The robot's paint pumps, filter and pressure switch need a mount that also keeps a leaking hose from wetting the electrics ahead.

Heights are from the floor, distances behind the drive axle. The mounting face is at 45.5 mm and faces a rear hatch. All units take M4 screws from that side:
- pumps: 72 mm each side of centre, 47 mm up, screws 24 mm above and below; their 28 mm motors reach forward through the mount
- filter: 71 mm up, screws ±19 mm
- switch: 17 mm up, screws ±19 mm, with a 10 mm socket facing forward

One hose crosses at the centre, 39 mm up, in a grommet for a 14 mm hole. The floor has M4 threads at 58 mm, 100 mm each side, and drain slots at 71 mm. A cross tube begins at 76.5 mm, its underside 89 mm up; the rear panel is at 96.5 mm. Yearly: 300.

Mount and splash guard can be the same sheet: everything wet stands behind it, the motors in front. I fold it from 1.5 mm 5052.

The wall is 220 mm wide and rises 107 mm, well above the filter's screws. Wings at both ends turn back to 88 mm behind the axle and catch sideways jets from the pumps' hoses. They stop 85 mm up, 4 mm under the cross tube. The foot also turns back, and ends at 66 mm, short of the drain slots, so spilled paint runs off it to the ground.

Folding alone doesn't make the lower corners tight: the wings end 3 mm above the floor and 1.5 mm above the foot, and the bend reliefs are open too. On a downhill slope, paint would run out there and forward to the electrics. It would also creep forward under the foot, which only two screws, 200 mm apart, hold to the floor. So once the bracket is screwed down, I seal it with non-sag polyurethane, which bridges these openings: they are under 4 mm high, and reach 6 mm only at the wings' rounded rear ends. A bead closes each wing to the foot and the floor, from the wall's corner to the wing's rear end, and another runs from corner to corner along the wall's front, in the groove between its lower bend and the floor. The bracket stays in place when a unit is changed; if it does come off, the beads are cut and laid anew.

Eight 5.4 mm holes hold M4 clinch nuts on the dry side. All units then unscrew through the hatch, with no nut to hold behind the wall. The motors pass through 30 mm holes, the switch's socket through 11 mm and the hose's grommet through 14 mm. The units themselves close these openings.

CAD program (OpenSCAD, mm):

```openscad
// Pump bracket. z = 0 is the ground, 133 mm below the floor's upper face; y = 0 is the drive axle, and +y points to the rear.

$fn = 96;

SIDES = [-1, 1];
SKIN = 1.5;
WELDED_SEAM = 0.15;  // each edge stands back from its seam by so much
BELLY = 111;
M4_CLEAR = 4.5;
CLINCH_HOLE = 5.4;
GROMMET_HOLE = 14;
TUBE = 20;
FLOOR_T = 2;
FLOOR_Z = BELLY + TUBE + FLOOR_T;
PUMP_X = 72;
PUMP_Z = 180;
PUMP_PLATE_Y = 44;
PUMP_EARS = 24;
PUMP_BARBS = 8;
PUMP_FEET = [58, 100];
// the pump bracket walls every hose joint off from the electrics
SPLASH_HALF = 110;
SPLASH_TOP = 240;
SPLASH_WING = [88, 218];
FILTER_Z = 204;
LUG_X = 19;
PRESSURE_Z = 150;

CORNER = 3;
BEND = 2 * SKIN;  // outer radius; the inner radius is SKIN
RELIEF = SKIN / 2;  // where two bends meet, each stops short by half the thickness: the corner's relief
EPS = 0.1;

PUMP_FOOT_HOLES = [for (s = SIDES) [s * PUMP_FEET[1], PUMP_FEET[0]]];
PUMP_PLATE_HOLES = concat(
    [for (s = SIDES, k = SIDES) [s * PUMP_X, PUMP_Z + k * PUMP_EARS]],
    [for (z = [FILTER_Z, PRESSURE_Z], s = SIDES) [s * LUG_X, z]]
);

function arc(r, from, to, steps = 24) =
    [for (i = [0 : steps]) let (a = from + (to - from) * i / steps)
        [BEND + r * cos(a), BEND + r * sin(a)]];

// A square bend with its outer faces on the axes; its ends reach into the flat sheets.
module bend(length) {
    linear_extrude(length)
        polygon(concat(
            [[BEND + EPS, SKIN], [BEND + EPS, 0]],
            arc(BEND, 270, 180),
            [[0, BEND + EPS], [SKIN, BEND + EPS]],
            arc(SKIN, 180, 270)
        ));
}

module under() {
    half = SPLASH_HALF - SKIN - WELDED_SEAM;  // stops just short of the wings' inner faces; the corner is not welded
    front = PUMP_PLATE_Y + BEND;
    translate([-half, front, FLOOR_Z])
        cube([2 * half, PUMP_FEET[0] + 8 - front, SKIN]);
}

module plate() {
    half = SPLASH_HALF - BEND;
    translate([-half, PUMP_PLATE_Y, FLOOR_Z + BEND])
        cube([2 * half, SKIN, SPLASH_TOP - FLOOR_Z - BEND]);

    // bend to the foot flange
    translate([-half + RELIEF, PUMP_PLATE_Y, FLOOR_Z])
        rotate([90, 0, 90])
            bend(2 * (half - RELIEF));
}

module wing() {
    bottom = FLOOR_Z + 2 * SKIN;
    translate([-SPLASH_HALF, 0, 0])
        rotate([90, 0, 90])
            linear_extrude(SKIN)
                hull() {
                    translate([PUMP_PLATE_Y + BEND, bottom])
                        square([1, SPLASH_WING[1] - bottom]);
                    for (z = [bottom + CORNER, SPLASH_WING[1] - CORNER])
                        translate([SPLASH_WING[0] - CORNER, z])
                            circle(CORNER);
                }

    // bend to the plate
    translate([-SPLASH_HALF, PUMP_PLATE_Y, bottom + RELIEF])
        bend(SPLASH_WING[1] - bottom - RELIEF);
}

// A hole through the sheet.
module pierce(d, depth = 4) {
    cylinder(h = 2 * depth, d = d, center = true);
}

module pierce_plate(holes, d) {
    for (p = holes)
        translate([p[0], PUMP_PLATE_Y, p[1]])
            rotate([90, 0, 0])
                pierce(d);
}

// once screwed down, it is sealed to the floor along its wings and the wall's front; the sealant is not drawn
difference() {
    union() {
        under();
        plate();
        wing();
        mirror([1, 0, 0]) wing();
    }

    for (p = PUMP_FOOT_HOLES)
        translate([p[0], p[1], FLOOR_Z])
            pierce(M4_CLEAR);

    pierce_plate(PUMP_PLATE_HOLES, CLINCH_HOLE);
    pierce_plate([for (s = SIDES) [s * PUMP_X, PUMP_Z]], 30);
    pierce_plate([[0, PUMP_Z - PUMP_BARBS]], GROMMET_HOLE);
    pierce_plate([[0, PRESSURE_Z]], 11);
}
```
